Design the tube that carries spirit vapour through a water jacket and condenses it on its inner wall. Six go into each condenser, so we need 12,000 a year.

Each tube passes through a 10.1 mm hole in a 3 mm 304 stainless sheet at either end. The outer faces of the sheets are 300 mm apart. The tube must finish flush with both, sealed there for good, because the faces also take gaskets. The joint has to part water at 6.9 bar outside from product inside.

Vapour arrives at up to 100 °C, water at 10 °C. The tube runs hotter than the jacket, so the sheets squeeze it lengthwise with about 1.4 kN in a normal run. Users clean it with a straight 7 mm brush and citric cleaner.

A 10 × 1 mm tube in 304 fits the hole with 0.1 mm of play and leaves an 8 mm bore for the 7 mm brush. It is a stock size, so the only cutting before welding is a saw cut against a stop.

Stainless conducts poorly, but through 1 mm it adds only 0.001 / 16 = 0.00006 m²K/W, small beside the resistance of slow-moving water. It also fuses directly to the sheets.

The squeeze gives 1,400 / 28.3 = 50 MPa. Even with hinged ends, the tube would buckle only at about π² × 193,000 × 290 / 294² = 6.4 kN.

Tubes are sawn long, so the whole wall stands proud and melts as filler. Grinding then brings the length to 300 mm, flush at both ends. The weld leaves each mouth with a radius of about 0.5 mm on its inner edge, with no separate cut.

CAD program (CadQuery, mm):

```python
"""Vapour tube. Along z, about its middle; as welded and ground."""

import cadquery as cq

LENGTH = 300  # over the clamp faces
TUBE_D = 10
TUBE_WALL = 1
MOUTH_R = 0.5  # the weld rounds the mouth; no tool cuts it
TUBE_BORE = TUBE_D - 2 * TUBE_WALL

tube = (
    cq.Workplane("XY")
    .workplane(offset=-LENGTH / 2)
    .circle(TUBE_D / 2)
    .circle(TUBE_BORE / 2)
    .extrude(LENGTH)
)
mouths = tube.edges("%CIRCLE").edges(cq.selectors.RadiusNthSelector(0))

result = mouths.fillet(MOUTH_R)
```
